A robot's lower arm has a round service opening at the shoulder, 220 mm across, through which a fitter reaches the gear's screws and grease plug. It needs a lid.

The lid lies in a round recess 264 mm across and 3 mm deep, concentric with the opening; toward the elbow its wall runs out. Six M5 threads, 11 mm deep, stand evenly on a 240 mm circle in the recess floor. The lid shouldn't stand proud of the arm, apart from its screw heads, as a conduit swings past. Behind it there is at least 50 mm of free depth.

It must keep chips and splashes off the screws, and bear a 200 N push from a hand at its middle without rattling or staying dented. Coolant mist reaches it. It comes off only for service. Sixty are needed each year.

Flush in a 3 mm recess means a flat plate of at most 3 mm, and I use all of it. Under 200 N at the middle, an aluminium disc held on the 240 mm circle sinks about 0.8 mm. At 1.5 mm thick it would have an eighth of the bending stiffness and feel loose.

The sheet is 5052-H32, which stands coolant well and adds little to a moving arm. A laser cuts the outline and holes in one go, with no tool to pay for. The disc is then tumbled to take off the edges, and painted.

The diameter is 256 mm. That laps the opening by 18 mm all round and leaves 4 mm to the recess wall, so paint and cutting tolerance never jam it. Six 5.5 mm holes match the threads, with 5.25 mm of metal between hole and rim. There is no gasket: the lap keeps chips and splashes off the screws.

CAD program (build123d, mm):

```python
"""Shoulder cover."""

import math
from collections import namedtuple
from build123d import *

ARM = 660  # J2 to J3
J3_POSE = 2
CLEAR = {3: 3.4, 4: 4.5, 5: 5.5, 6: 6.6, 8: 9, 10: 11, 12: 13.5}  # ISO 273, medium
Pin = namedtuple("Pin", "d long")
MAIN_DOWEL = Pin(8, 20)
Cycloid = namedtuple("Cycloid", "size case circle screw out_screw")
LARGE, SMALL = Cycloid(1, 210, 190, 10, 12), Cycloid(0.8, 176, 158, 8, 10)
CYCLOID_LONG = 90
CARRIER = 175
CARRIER_CIRCLE = 140
CARRIER_DOWEL = 50
JOINT_WALL = 22
Stop = namedtuple("Stop", "radius groove block arc past material")
J2_STOP, J3_STOP = Stop(130, 29, 24, 34, 6.5, "aluminium 3003-H14"), Stop(94.5, 13, 10, 26, 8.5, "aluminium 5052-H32")
STOP_DEEP = 21
CUP_FLOOR = 48
CUP_SEAM = -55
ARM_ROOM = 338
J2_CASE = CUP_FLOOR - JOINT_WALL
J2_OUTPUT = J2_CASE - CYCLOID_LONG
DISC_FLOOR = 47
J3_CASE = DISC_FLOOR - JOINT_WALL
J3_OUTPUT = J3_CASE - CYCLOID_LONG * SMALL.size
ARM_ROWS = [(156, -186, -52, 16, 6), (147, -184, -52, 17, 10), (128, -176, -51, 20, 20), (114, -162, -45, 24, 27),
            (107, -151, -36, 27, 28), (103, -142, -30, 28, 28), (100, -135, -28, 28, 28), (97, -131, -29, 27, 27),
            (94, -132, -33, 26, 26), (92, -141, -43, 23, 25), (96, -156, -54, 18, 28), (106, -164, -48, 13, 26),
            (111, -160, -24, 10, 18)]
ARM_FLOOR = 24
ARM_RING, SEAM = 215, 1
LOW_HATCH, LOW_SEAT, TOP_HATCH = 220, 264, 160
ARM_CLAMPS, CLAMP_AHEAD, CLAMP_SCREWS = (240, 490), 20, 96
ARM_PADS = -152
J2_RANGE = (-155, 50)
J3_RANGE = (-83, 98)
UP = (Align.CENTER, Align.CENTER, Align.MIN)
WAYS = {"+X": ((1, 0, 0), (0, 1, 0)), "-X": ((-1, 0, 0), (0, -1, 0)), "+Y": ((0, 1, 0), (-1, 0, 0)),
        "-Y": ((0, -1, 0), (1, 0, 0)), "+Z": ((0, 0, 1), (1, 0, 0)), "-Z": ((0, 0, -1), (1, 0, 0))}
CENTRE = [(0, 0)]
Holes = namedtuple("Holes", "name face spots d depth kind sink", defaults=("through", None))
Slot = namedtuple("Slot", "name face long wide depth")  # oblong, along the face's x


def facing(way, x=0, y=0, z=0):
    """The plane through x, y, z that looks that way."""
    return Plane((x, y, z), x_dir=WAYS[way][1], z_dir=WAYS[way][0])


def polar(radius, angle):
    return radius * math.cos(math.radians(angle)), radius * math.sin(math.radians(angle))


def on_circle(d, count, start=0):
    return [polar(d / 2, start + 360 * k / count) for k in range(count)]


def about(face, radius, angle, turn=0):
    """The plane on this face at that radius and angle. Its x points outward, or is turned on from there."""
    return Plane(face.location * Rot(0, 0, angle) * Pos(radius, 0) * Rot(0, 0, turn))


def dowel_hole(name, face, spot, dowel=MAIN_DOWEL):
    return Holes(name, face, [spot], dowel.d, dowel.long / 2 + 1, "reamed")


def eye_seat(face, radius, angle, below):
    """A flat on a rim, and so far below the face the thread for an eyebolt M16, DIN 580."""
    at = about(face, radius, angle)
    return (Slot("seat of the eyebolt", about(face, radius + 10, angle, 90), 100, 20, below + 20),
            Holes("eyebolt", Plane(at.offset(-below).origin, z_dir=at.x_dir), CENTRE, 16, 28, "tapped"))


def carrier_spots(gear):
    """Three screws in each of the carrier's three posts."""
    return [polar(CARRIER_CIRCLE * gear.size / 2, post + side) for post in (90, 210, 330) for side in (-21, 0, 21)]


ARM_LOW_OUT, ARM_TOP_OUT = ARM_ROWS[0][1] + 3, -112  # the faces under the covers
LOW_FACE, TOP_FACE = facing("+X", CUP_SEAM - SEAM), facing("+X", -SEAM, z=ARM)
LOW_FLOOR, TOP_FLOOR = facing("-X", J2_OUTPUT - ARM_FLOOR - 2), facing("-X", J3_OUTPUT - ARM_FLOOR - 2, z=ARM)
ARM_EYE_FLAT, ARM_EYE = eye_seat(TOP_FACE, ARM_RING / 2 - 0.5, 55, 57)
ARM_STOPS = {J2_STOP: (LOW_FACE, -90 - J2_RANGE[1] - J2_STOP.past, -90 - J2_RANGE[0] + J2_STOP.past),
             J3_STOP: (TOP_FACE, 90 + J3_POSE + J3_RANGE[0] - J3_STOP.past, 90 + J3_POSE + J3_RANGE[1] + J3_STOP.past)}


def block_threads(stop):
    face, start, end = ARM_STOPS[stop]
    return Holes("stop block screws", face.offset(-STOP_DEEP), [polar(stop.radius, a) for a in (start - stop.arc, end + stop.arc)], 4, 8.5, "tapped")


ARM_HOLES = {
    "low face": Holes("shoulder face", LOW_FACE.offset(16), CENTRE, ARM_ROOM, 16, "pocket"),
    "J2 room": Holes("room round the J2 case", LOW_FACE, CENTRE, LARGE.case + 4, CUP_SEAM - SEAM - J2_OUTPUT - 4, "pocket"),
    "J2 seat": Holes("J2 carrier seat", facing("+X", J2_OUTPUT + 4), CENTRE, CARRIER, 4, "seat"),
    "J2 sump": Holes("J2 grease sump", facing("+X", J2_OUTPUT), CENTRE, 40, 10, "pocket"),
    "J3 room": Holes("room round the J3 case", TOP_FACE, CENTRE, SMALL.case + 4, -SEAM - J3_OUTPUT - 4, "pocket"),
    "J3 seat": Holes("J3 carrier seat", facing("+X", J3_OUTPUT + 4, z=ARM), CENTRE, CARRIER * SMALL.size, 4, "seat"),
    "J3 sump": Holes("J3 grease sump", facing("+X", J3_OUTPUT, z=ARM), CENTRE, 40, 10, "pocket"),
    "low cover seat": Holes("seat of the shoulder cover", facing("-X", ARM_LOW_OUT - 6), CENTRE, LOW_SEAT, 6, "pocket"),
    "low cover rim": Holes("rim round the shoulder cover", facing("-X", ARM_ROWS[0][1]), CENTRE, LOW_SEAT, ARM_LOW_OUT - ARM_ROWS[0][1], "seat"),  # its edge is broken
    "top cover seat": Holes("seat of the elbow cover", facing("-X", ARM_TOP_OUT - 56, z=ARM), CENTRE, TOP_HATCH + 32, 56, "pocket"),
    "J2 carrier": Holes("J2 carrier screws", LOW_FLOOR, carrier_spots(LARGE), CLEAR[12], ARM_FLOOR + 2, sink=(28, 2)),
    "J3 carrier": Holes("J3 carrier screws", TOP_FLOOR, carrier_spots(SMALL), CLEAR[10], ARM_FLOOR + 2, sink=(22, 2)),
    "J2 fixture": Holes("room for the fixture's bolts", facing("+X", J2_OUTPUT), carrier_spots(LARGE)[1::3], 15, 5, "drilled"),
    "J3 fixture": Holes("room for the fixture's bolts", facing("+X", J3_OUTPUT, z=ARM), carrier_spots(SMALL)[1::3], 15, 5, "drilled"),
    "J2 dowel": dowel_hole("J2 carrier dowel", facing("+X", J2_OUTPUT), (0, CARRIER_DOWEL)),
    "J3 dowel": dowel_hole("J3 carrier dowel", facing("+X", J3_OUTPUT, z=ARM), (0, CARRIER_DOWEL * SMALL.size)),
    "J2 blocks": block_threads(J2_STOP), "J3 blocks": block_threads(J3_STOP), "eye": ARM_EYE,
    "J2 grease": Holes("J2 grease outlet", LOW_FLOOR, CENTRE, 8, ARM_FLOOR - 8, "tapped through", (20, 2)),
    "J3 grease": Holes("J3 grease outlet", TOP_FLOOR, CENTRE, 8, ARM_FLOOR - 8, "tapped through", (20, 2)),
    "low cover": Holes("shoulder cover screws", facing("-X", ARM_LOW_OUT), on_circle(LOW_HATCH + 20, 6), 5, 11, "tapped"),
    "top cover": Holes("elbow cover screws", facing("-X", ARM_TOP_OUT, z=ARM), on_circle(TOP_HATCH + 16, 6), 5, 11, "tapped"),
    "clamps": Holes("conduit clamp screws", facing("-X", ARM_PADS), [(y, z) for z in ARM_CLAMPS for y in (-CLAMP_AHEAD - CLAMP_SCREWS / 2, CLAMP_SCREWS / 2 - CLAMP_AHEAD)], 6, 14, "tapped"),
    "low spare": Holes("lower fixing hole", facing("+X", -27, z=269), CENTRE, 8, 20, "tapped through"),
    "top spare": Holes("upper fixing hole", facing("+X", -38, 7, 486), CENTRE, 8, 20, "tapped through")}
HATCH_THICK = 3
SHOULDER_COVER = LOW_HATCH + 36
d = SHOULDER_COVER
spots = ARM_HOLES["low cover"].spots

with BuildPart() as cover:
    Cylinder(d / 2, HATCH_THICK, align=UP)
    with Locations(*spots):
        Hole(CLEAR[5] / 2)

result = cover.part
```
